Between a gripper and its stem, this part lets a setter tilt and roll the gripper and then lock both. The stem ends in a steel blade 6 mm thick with a rounded end of 7 mm radius about the tilt axis. An M6 x 16 screw with a 1.6 mm spring washer passes through the blade on that axis and must clamp it to this part. The blade's base, 14 mm across, begins 8.5 mm below the axis, and the tilt range is at least 160°. The gripper's round post is 9.97 mm in diameter and 15 mm long, under a 12.5 mm shoulder. Its axis lies 24 mm from the tilt axis, square to it and in the plane of the clamped blade face. An air fitting with an 8 mm body screws into the post's far end. The pull at the jaws puts up to 2 N m on the tilt joint. Plan for 1,500 a year, kept light.

One block of 6061, milled and anodised, holds both joints. At the stem end, half the 18 mm width is cut away. That leaves a 9 mm ear, threaded M6, with its flat face in the plane of the post's axis. The ear is 16 mm high and round about the tilt axis, so it passes the blade's base with 0.5 mm to spare.

The post's bore is reamed to 10 mm in the solid block, and a 1 mm slit is cut last, so the bore is round when it is made. It runs right through, which leaves the air fitting free, and has 4 mm of wall at the sides and end.

An M5 screw draws the slit shut. It sits 10.2 mm from the post's axis, which leaves at least 1.5 mm of metal between its counterbore and the post's bore. That places its 9.6 mm counterbore so near the step that it breaks out by 0.5 mm.

CAD program (build123d, mm):

```python
"""Elbow. About its pivot; the ear's face and the slit's back are at y = 0."""

from build123d import *

DOWN = (Align.CENTER, Align.CENTER, Align.MAX)
M5_CLEAR = 5.5
ELBOW_H, ELBOW_W, ELBOW_ARM, ELBOW_END_R, ELBOW_EDGE = 16, 18, 24, 5, 0.4
ELBOW_STEP = 9.5  # from the pivot to the end of the clamp's free half
SLIT = 1
CLAMP_SCREW_AT, CLAMP_CBORE_D, CLAMP_CBORE_DEPTH = 13.8, 9.6, 5.3
CLAMP_BORE = 10  # H7, for the standard 10 mm post
EDGE = 0.3

half = ELBOW_W / 2
with BuildPart() as elbow:
    with BuildSketch(Plane.XZ):
        Circle(ELBOW_H / 2)
        Rectangle(ELBOW_ARM + half, ELBOW_H, align=(Align.MIN, Align.CENTER))
    extrude(amount=half, both=True)
    with Locations((ELBOW_STEP, 0, 0)):
        Box(ELBOW_ARM, half, ELBOW_H, align=(Align.MAX, Align.MAX, Align.CENTER), mode=Mode.SUBTRACT)
    chamfer(elbow.edges().group_by(Axis.Y)[0] + elbow.edges().group_by(Axis.Y)[-1], ELBOW_EDGE)
    with BuildSketch() as plan, Locations((ELBOW_ARM + half, 0)):
        Rectangle(2 * ELBOW_ARM, ELBOW_W, align=(Align.MAX, Align.CENTER))
        fillet(plan.vertices().group_by(Axis.X)[-1], ELBOW_END_R)
    extrude(amount=ELBOW_H, both=True, mode=Mode.INTERSECT)
    with Locations((ELBOW_STEP, 0, 0)):
        Box(ELBOW_ARM - ELBOW_STEP, SLIT, ELBOW_H, align=(Align.MIN, Align.MAX, Align.CENTER), mode=Mode.SUBTRACT)
    with Locations((ELBOW_ARM, 0, ELBOW_H / 2)):
        CounterSinkHole(CLAMP_BORE / 2, CLAMP_BORE / 2 + EDGE, counter_sink_angle=90)
    with Locations(Plane.XZ):
        Cylinder(6 / 2, half, align=DOWN, mode=Mode.SUBTRACT)
        with Locations((CLAMP_SCREW_AT, 0)):
            Cylinder(5 / 2, half, align=DOWN, mode=Mode.SUBTRACT)
    with Locations(Plane.XZ.offset(half)), Locations((CLAMP_SCREW_AT, 0)):
        CounterBoreHole(M5_CLEAR / 2, CLAMP_CBORE_D / 2, CLAMP_CBORE_DEPTH, half)

result = elbow.part
```
